Cartons 345 mm wide and up to 30 kg come down a roller conveyor at 0.3 m/s, anywhere within a 430 mm wide path along a fixed fence. Before they reach the end stop, they must be pushed over against that fence, into a lane of 347 mm.

Take the end stop's face and the roller tops as datum. Two M12 weld studs will hold the part from behind, 150 and 325 mm upstream and 77 mm up. A light beam crosses the conveyor 62 mm upstream, just above the rollers, and must stay free. The rollers must turn freely underneath. Expect a side force of 150 N anywhere along the part, and constant rubbing by cardboard. Production is 100 conveyors a year.

The carton has to move up to 83 mm sideways, from a 430 mm path to a 347 mm lane. I spread that over 240 mm of travel, an angle of 19°, so the box slides along instead of jamming. A straight run of 240 mm follows to square it up. It ends 110 mm before the stop, clear of the light beam.

One strip with a single bend does both. It is 118 mm high and starts 15 mm above the rollers, so the studs at 77 mm are near its middle. The bend has a 9.8 mm radius on the carton's side, and the strip's corners are rounded to 3 mm, so neither cuts cardboard.

The lead-in hangs free for about 280 mm beyond the last stud. With 150 N at its tip, a thickness of 4.76 mm gives 150 × 280 / 446 = 94 N/mm² and some 8 mm of spring at the tip, 5 from the lead-in itself and 3 from the strip's bending between the studs, which does no harm there.

Rubbing would wear paint off, so I use bare 304, laser cut, bent once and passivated.

The model, in build123d:

```python
"""Short guide. The end stop's face lies at x = -800 and the roller tops at z = 645; cartons run toward +x, and the fixed fence, the long guide, stands at y = -215."""

import math
from functools import cache
from types import SimpleNamespace as Sizes
from build123d import *

GUIDE = Sizes(y=215, low=660, high=778, t=4.76, r=5, end=-910, near=-2060, near_knee=-1960, near_flare=20, near_x=(-1795, -1157), rod_z=722, m=12, rod=182, far=-1390,
              lane=347, far_knee=-1150, far_x=(-1125, -950), far_rod=320)  # the short guide leads the carton over to the long one, and can be set to lanes from 290 up
GUIDE.far_y = GUIDE.lane - GUIDE.y


def beside(points, by):
    """A polyline moved to its left, with mitred corners."""
    lefts = [Vector(a[1] - b[1], b[0] - a[0]).normalized() for a, b in zip(points, points[1:])]
    shifts = [(a + b) / (1 + a.dot(b)) * by for a, b in zip([lefts[0], *lefts], [*lefts, lefts[-1]])]
    return [(p[0] + s.X, p[1] + s.Y) for p, s in zip(points, shifts)]


def bent_section(points, t, r, plane):
    """Sheet of thickness t to the left of a polyline that only turns left; r is the inside radius."""
    inside = beside(points, t)
    with BuildSketch(plane) as section:
        Polygon(*points, *inside[::-1], align=None)
        for corners, radius in ((inside, r), (points, r + t)):
            fillet([p for p in section.vertices() if any(math.dist((p.X, p.Y), q) < 0.01 for q in corners[1:-1])], radius)
    return section.sketch


def guide(face):
    """face: the corners of the side that the carton runs along, with the bend of the lead-in."""
    with BuildPart() as part:
        extrude(bent_section(face, GUIDE.t, GUIDE.r, Plane.XY.offset(GUIDE.low)), amount=GUIDE.high - GUIDE.low, dir=(0, 0, 1))
        fillet(part.edges().filter_by(lambda e: abs(e.length - GUIDE.t) < 0.01), 3)
    return part.part


@cache
def make_short_guide():
    return guide([(GUIDE.far, GUIDE.y), (GUIDE.far_knee, GUIDE.far_y), (GUIDE.end, GUIDE.far_y)])


result = make_short_guide()
```
